Worm for a robot arm's gearbox, running in grease. The wheel is bronze, throated, 31 teeth of module 2.5, 84.5 mm across, with 52 mm between centres. Peak torque on the wheel is 180 N m; the motor then gives 14 N m.

Measured along the worm from the wheel's axis, two angular contact bearings, 17 × 35 × 10, begin at 30 mm on either side. The far one already sits in the housing when the worm arrives. The near one is pressed onto the worm beforehand, and both are screwed into mesh through the housing's 35 mm bore. On that side the gearmotor's shaft ends in a flat tang, 6 mm wide and 10 long, with its tip at 42 mm. It must drive the worm without forcing the bearings out of line. Make 120 a year.

Wheel and centres leave the worm a pitch diameter of 2 × 52 − 77.5 = 26.5 mm. With one start its lead is 7.85 mm, and its tip of 31.5 mm passes the 35 mm bore. The thread is 36 mm long; the wheel reaches the worm's pitch line over 34.

At the peak the wheel pushes along the worm with 180 / 0.03875 = 4.6 kN. Together with the teeth's side forces that bends the 20.2 mm root to about 80 MPa, which is low for 42CrMo4. Wear matters more against bronze, so the thread is hardened after turning, and the journals are ground.

The journals differ by 0.02 mm: 17.01 on the motor's side, where the bearing is pressed on, and 16.99 at the far end, which has to slide into a bearing that it can't be pressed into. A 16 mm stub carries a slot for the tang, 6.15 mm wide, so a slightly offset motor doesn't load the bearings.

The model, in build123d:

```python
"""Joint worm."""

import math
from types import SimpleNamespace as Sizes
from build123d import *

BEARINGS = {"6002": (15, 32, 9), "6004": (20, 42, 12), "6800": (10, 19, 5), "6806": (30, 42, 7), "6810": (50, 65, 7),
            "6901": (12, 24, 6), "7000": (10, 26, 8), "7003": (17, 35, 10)}  # ISO 15: bore, outside, width
LEAD_IN = 0.5  # chamfer at bores and shaft ends
K5 = 0.01  # one ring of each bearing is pressed, with so much interference
SLIDE = 0.01  # the other ring slides, with so much play
SPIGOT_PLAY = 0.1  # a spigot or hexagon is so much under its socket
TANG_PLAY = 0.15  # a worm's slot is so much wider than its motor's tang
SOCKET_CUT = 0.5  # bored out of the wall in each flange of the upper arm
PUSH_PULL_SOCKET = (9, 10)  # size 1: across, deep
M8_SOCKET = (8, 7)  # IEC 61076-2-104: across, deep
LARGE = Sizes(name="Joint", box="Joint", way=1, module=2.5, teeth=31, centres=52, face=24, recess=(48, 5), hexagon=(30, -4, 8),
              nut=(25, 1.5, 38, 7), nut_slot=5, bore=14, floor=-15, out_z=17, tail="6004", out="6810", seal=(50, 58, 4), cord=2,
              r=53, mouth=53, half=23, room=88, boss=64, back=-30, front=30, end=32, round=5, corner=35, screw=4, screw_r=48, screw_step=67.5, peg=(48.8, -123),
              pilot=24, bolt=6, pcd=37, dowel=5, thrust="7003", thread=18, journal=30, neck=20.1, stub=16, tang=(6, 10),
              tube=50, wall=3, tube_wall=3 + SOCKET_CUT, seam=30, bevel=2.5, flange_t=12, flange_screw=5, flange_screws=(26, 18),
              motor=(42, 48, 62), motor_cap=(32, 24), socket=PUSH_PULL_SOCKET, motor_pilot=20, motor_pcd=26, motor_screw=3, motor_shaft=(12, 16), sensor=(44, 9), sensor_screw=3, sensor_r=26)
HEAVY = Sizes(**{**vars(LARGE), **dict(box="Shoulder", teeth=40, centres=63, r=64, mouth=64, room=109, screw_r=59, peg=None, thread=22, journal=41, neck=19.6)})
SMALL = Sizes(name="Wrist", box="Wrist", way=-1, module=1.6, teeth=30, centres=33, face=16, recess=(32, 3), hexagon=(19, -3, 4.5),
              nut=(15, 1, 25, 5), nut_slot=4, bore=8, floor=-11, out_z=10.5, tail="6901", out="6806", seal=(30, 37, 4), cord=1.5,
              r=36, mouth=40, half=17, room=57, boss=46, back=-21, front=22, end=23.5, round=4, corner=22, screw=3, screw_r=32, screw_step=64, peg=None,
              pilot=13, bolt=4, pcd=21, dowel=3, thrust="7000", thread=12, journal=20, neck=13.9, stub=9.5, tang=(3, 7),
              tube=36, wall=2, tube_wall=2, seam=24, bevel=1, flange_t=10, flange_screw=4, flange_screws=(20, 13),
              motor=(28, 36, 48), motor_cap=(22, 24), socket=M8_SOCKET, motor_pilot=13, motor_pcd=18, motor_screw=2.5, motor_shaft=(6, 14), sensor=(30, 7), sensor_screw=2.5, sensor_r=18.5)
PLUG_FLANGE = 3
PLUG_PILOT = 2
SOCKET_IN = 9
for g in (LARGE, HEAVY, SMALL):
    g.wheel_d = g.module * g.teeth
    g.wheel_out = g.wheel_d + 2.8 * g.module
    g.worm_d = 2 * g.centres - g.wheel_d
    g.worm_tip, g.worm_root = round(g.worm_d + 2 * g.module, 1), g.neck + 0.1
    g.lead = math.pi * g.module
    g.backlash = 0.08 * g.module
    g.flange_half = g.flange_screws[0] + g.round
    g.spigot_d = g.tube - 2 * g.wall - SPIGOT_PLAY
    g.tube_z = g.mouth + PLUG_FLANGE  # along the worm
    g.motor_z = g.tube_z + PLUG_PILOT
    g.socket_z = g.motor_z + sum(g.motor[1:]) + g.motor_cap[1] - SOCKET_IN
    g.shim_z = g.journal + BEARINGS[g.thrust][2]
    g.worm_end = g.motor_z - g.motor_shaft[1] + g.tang[1] - 1
    g.hub_z = g.recess[1] - g.face / 2  # where the nut clamps the wheel
    g.collar = BEARINGS[g.out][0] + 3  # it centres the wheel
    g.tail_end = g.back - g.sensor[1] - 1
TOP = (Align.CENTER, Align.CENTER, Align.MAX)


def outline(points, plane=Plane.XY):
    """A polygon; a third number rounds that corner."""
    with BuildSketch(plane) as sketch:
        area = sum(p[0] * q[1] - q[0] * p[1] for p, q in zip(points, points[1:] + points[:1]))
        Polygon(*[p[:2] for p in (points if area > 0 else points[::-1])], align=None)
        for p in points:
            if len(p) == 3 and p[2]:
                fillet(sketch.vertices().sort_by_distance((p[0], p[1], 0))[0], p[2])
    return sketch.sketch


def section(points):
    """Half the section of a turned piece, as (diameter, z); a third number chamfers that corner."""
    corners, out = [Vector(p[0] / 2, p[1]) for p in points], []
    for k, (p, here) in enumerate(zip(points, corners)):
        near = (corners[k - 1], corners[(k + 1) % len(corners)])
        out += [here + (q - here).normalized() * p[2] for q in near] if len(p) == 3 else [here]
    return outline([(v.X, v.Y) for v in out], Plane.XZ)


def worm_gap(g, d):
    """The width of the worm's groove at a diameter."""
    return g.lead / 2 + g.backlash + (d - g.worm_d) * math.tan(math.radians(20))


def worm_blank(g):
    d, _, wide = BEARINGS[g.thrust]
    return section([(0, -g.journal - wide), (d - SLIDE, -g.journal - wide, LEAD_IN), (d - SLIDE, -g.journal), (g.neck, -g.journal), (g.neck, -g.thread), (g.worm_tip, -g.thread, g.module), (g.worm_tip, g.thread, g.module),
                    (g.neck, g.thread), (g.neck, g.journal), (d + K5, g.journal), (d + K5, g.journal + wide), (g.stub, g.journal + wide + 1), (g.stub, g.worm_end, LEAD_IN), (0, g.worm_end)])


g = LARGE

root, top = g.worm_root, g.worm_tip + 0.4
with BuildPart(mode=Mode.PRIVATE) as turn:
    sweep(section([(root, -worm_gap(g, root) / 2), (top, -worm_gap(g, top) / 2), (top, worm_gap(g, top) / 2), (root, worm_gap(g, root) / 2)]),
          path=Edge.make_helix(g.lead, g.lead, g.worm_d / 2), is_frenet=True)
with BuildPart() as screw:
    revolve(worm_blank(g).rotate(Axis.Z, 40))
    for k in range(-4, 4):
        add(turn.part.moved(Pos(0, 0, k * g.lead)), mode=Mode.SUBTRACT)
    with Locations((0, 0, g.worm_end)):  # for the motor's tang
        Box(g.tang[0] + TANG_PLAY, g.stub, g.tang[1], align=TOP, mode=Mode.SUBTRACT)

result = screw.part
```
